Bare iron and enamelled wire must never meet in the slots of a 400 V servo motor. One part per slot keeps them apart.

- Slot: from 60.2 to 83 mm off the shaft axis, 74 mm long. Its flanks lie along parallel-sided teeth 18 mm wide at 30° pitch; corners R1.
- Slot mouth: 4 mm wide, in the middle of the inner side. It must stay open for winding.
- A closing strip 12 mm wide later lies against the inside of the slot's shoulders.
- Wire fills the rest, so every tenth of a millimetre counts.
- Drive link up to 720 V; winding up to 155 °C.
- The wire leaves over both ends of the iron, where sharp edges wait. A moulded cap as wide as the tooth sits on each tooth end and carries the wire across.
- 72,000 a year.

Room for copper is short, so the insulation is a film and not a moulding: 0.3 mm of all-polyester laminate (PET) rated for 155 °C. It is cut flat on a steel-rule die and creased hot to the slot's shape, with 0.05 mm of play to the iron.

The film covers the back, both flanks and the shoulders as far as the 4 mm mouth. Its two lips lie under the 12 mm closing strip by (12 − 4)/2 = 4 mm on each side. A current creeping from wire to iron has to cross that width.

It is 82 mm long, so 4 mm stands out at each end of the iron, alongside the tooth caps. The wire bends over the caps, clear of the edges; the film alone would not hold it off the tooth's end. One piece per slot leaves no seam beside the wire; the only opening is the mouth that winding needs.

CAD program (build123d, mm):

```python
"""Slot liner. A creased film that lines the whole slot, and the shoulders up to its mouth."""

from math import cos, radians, sin
from build123d import *

Z_STACK_FRONT = -37
Z_STACK_BACK = -117
STACK_RING_T = 3
Z_IRON_FRONT, Z_IRON_BACK = Z_STACK_FRONT - STACK_RING_T, Z_STACK_BACK + STACK_RING_T
IRON_L = Z_IRON_FRONT - Z_IRON_BACK
SLOTS = 12
TOOTH_W = 18
SLOT_PITCH = 360 / SLOTS
SLOT_MOUTH, SLOT_SHOULDER, SLOT_BACK, SLOT_R = 4, 60.2, 83, 1  # the needle, 2.4 wide, has a lane of 2.9 between two full coils
LINER_T, LINER_PLAY, LINER_OVERHANG = 0.3, 0.05, 4  # the liner's lips lie under the wedge by 4, which is the shortest way from wire to iron
LINED = LINER_PLAY + LINER_T


def polar(r, angle):
    return r * cos(radians(angle)), r * sin(radians(angle))


def rounded(corners):
    """A face through corners (x, y, radius)."""
    with BuildSketch(mode=Mode.PRIVATE) as face:
        Polygon(*[c[:2] for c in corners], align=None)
        for x, y, r in corners:
            if r:
                fillet(face.vertices().sort_by_distance((x, y, 0))[0], r)
    return face.sketch


def slot_side(inset=0):
    """The two corners of one flank of the slot on +X, or of a line so far inside it."""
    c, s = polar(1, SLOT_PITCH / 2)
    return [(x, (x * s - TOOTH_W / 2 - inset) / c, SLOT_R - inset) for x in (SLOT_SHOULDER + inset, SLOT_BACK - inset)]


def both_sides(corners):
    return [(x, -y, r) for x, y, r in corners] + corners[::-1]


with BuildPart() as liner:
    with BuildSketch():
        add(rounded(both_sides(slot_side(LINER_PLAY))))
        add(rounded(both_sides(slot_side(LINED))), mode=Mode.SUBTRACT)
        with Locations((SLOT_SHOULDER, 0)):
            Rectangle(2, SLOT_MOUTH, mode=Mode.SUBTRACT)
    extrude(amount=IRON_L / 2 + LINER_OVERHANG, both=True)

result = liner.part
```
